- Holds a wire fan guard to the engine; one on each side.
- Datum: the axis of an M6 screw, which clamps the part flat on an upright machined face.
- Guard: a ring of 4 mm wire in a plane across the engine. The wire's middle is 86 mm ahead of the screw. It crosses the part's plane 8 mm above the screw's level on one side of the engine and 1 mm below it on the other. Ring and part are joined for good. Low down on one side, the guard is also bolted to the engine's front bracket with an M6, over 300 mm below the part's screw and 18 mm behind the wire's middle.
- Load: 100 N downward at the wire, when somebody leans on the guard. Steady vibration.
- Oil mist, dust, warm air.
- Quantity: 800 a year.

A flat strip on edge reaches from screw to wire without any bend, so I cut it by laser from 3 mm S235, which welds readily to the wire. It ends 84 mm ahead of the screw, exactly on the wire's near surface.

The width comes from the wire. It crosses as much as 8 mm above the screw's level, so the strip needs more than 8 mm there; I give it 9 mm above and below, 18 mm in all. The front end keeps its square corners, because on one side of the engine the weld sits almost in a corner. The free end behind the screw is rounded by 6 mm.

On edge the strip is stiff against leaning. At the 6.6 mm hole, 100 N × 84 mm gives about 55 MPa, well within S235. Its one screw can't be trusted to keep it from turning: 100 N × 86 mm is 8.6 N·m, and an M6 pulled up to 9 kN grips with only about 6 N·m (friction 0.15 at a mean radius of 4.5 mm). The guard's lower bolt, almost under the wire, keeps the guard from tipping, so it must be in place too. Sideways it is slender, and there it relies on its partner across the engine.

The part in OpenSCAD (millimetres):

```openscad
// Guard strap. The origin is at its screw.

$fn = 96;

CLEAR = 6.6;  // M6
STRAP_SCREW = [380, 253];
GUARD_X = 466;
WIRE_D = 4;
STRAP_T = 3;
STRAP_W = 18;
END = 10;     // from the screw to the rounded end
CORNER_R = 6;

reach = GUARD_X - WIRE_D / 2 - STRAP_SCREW[0];

module outline() {
    hull() {
        for (side = [-1, 1])
            translate([CORNER_R - END, side * (STRAP_W / 2 - CORNER_R)])
                circle(r = CORNER_R);
        translate([0, -STRAP_W / 2])
            square([reach, STRAP_W]);
    }
}

translate([0, STRAP_T, 0])
    rotate([90, 0, 0])
        linear_extrude(height = STRAP_T)
            difference() {
                outline();
                circle(d = CLEAR);
            }
```
